- The part closes the front of a robot's control cabinet round its door opening, and holds the door.
- Datum: the middle of the front face.
- Cabinet: 484 mm wide outside. The floor and roof plates are 650.5 mm apart, and this part is welded between them. The side walls are 1.52 mm sheet that ends behind it.
- Door: 448 × 624 mm flat sheet, 1.52 mm thick and about 3.3 kg, lying on the front face.
- Door screws: M4 × 6 at x = ±215 mm, at heights −290, 0 and 290 mm. They are undone at each service.
- A row of drives 390 mm wide goes in through the opening after welding.
- Workshop air with grinding dust; hands touch the cabinet's outer front edges.
- 100 a year.

The door is thin and flat, so this part has to give it a stiff, level face and real threads. In 1.52 mm sheet an M4 would find two threads. I use 4.76 mm S235, where the screw engages 4.5 mm, or about six.

The outline fills the front, 484 × 650.5 mm, and covers the ends of the side walls. The window is 412 × 588 mm with 6 mm corners. That passes the drives with 11 mm to spare on each side and leaves the door an 18 mm lap all round against dust. The screws at the sides sit in the middle of that lap, 9 mm from the window and 9 mm from the door's edge.

It is one laser-cut piece with six tapped holes, and has no corner joints to weld or true up. The outer front edge is broken by 0.5 mm on the mill, because hands meet it. The window's front and rear edges are broken by 0.5 mm too, because sharp from the laser they would cut the hands and forearms that reach through at each service. The plate is turned over on the mill for the rear one, before the frame is welded in. Of the door's 18 mm lap, 17.5 mm still lies on the flat face.

The model, in CadQuery:

```python
"""Cabinet frame. The origin is in the middle of the rear face, with y up; the front face, with the brief's datum, is at z = 4.76."""

import cadquery as cq

PLATE_EDGE = 0.5

CABINET = (484, 390, 660)
FRAME_T = 4.76
SHELL_H = CABINET[2] - 2 * FRAME_T
DOOR, DOOR_LAP, DOOR_BOLTS = (448, 624), 18, [(x, z) for x in (-215, 215) for z in (-290, 0, 290)]
WINDOW = (DOOR[0] - 2 * DOOR_LAP, DOOR[1] - 2 * DOOR_LAP)

window = cq.Workplane("XY").rect(*WINDOW).extrude(FRAME_T).edges("|Z").fillet(6)
window_edges = cq.selectors.BoxSelector(
    (-WINDOW[0] / 2 - 1, -WINDOW[1] / 2 - 1, -1),
    (WINDOW[0] / 2 + 1, WINDOW[1] / 2 + 1, FRAME_T + 1),
    boundingbox=True,
)

frame = (
    cq.Workplane("XY")
    .box(CABINET[0], SHELL_H, FRAME_T, centered=(True, True, False))
    # front edge
    .faces(">Z").edges().chamfer(PLATE_EDGE)
    .cut(window)
    # front and rear edges of the window: forearms pass both
    .faces("<Z or >Z").edges(window_edges).chamfer(PLATE_EDGE)
    # door screws
    .faces(">Z").workplane(origin=(0, 0, FRAME_T))
    .pushPoints(DOOR_BOLTS)
    .hole(4)
)

result = frame
```
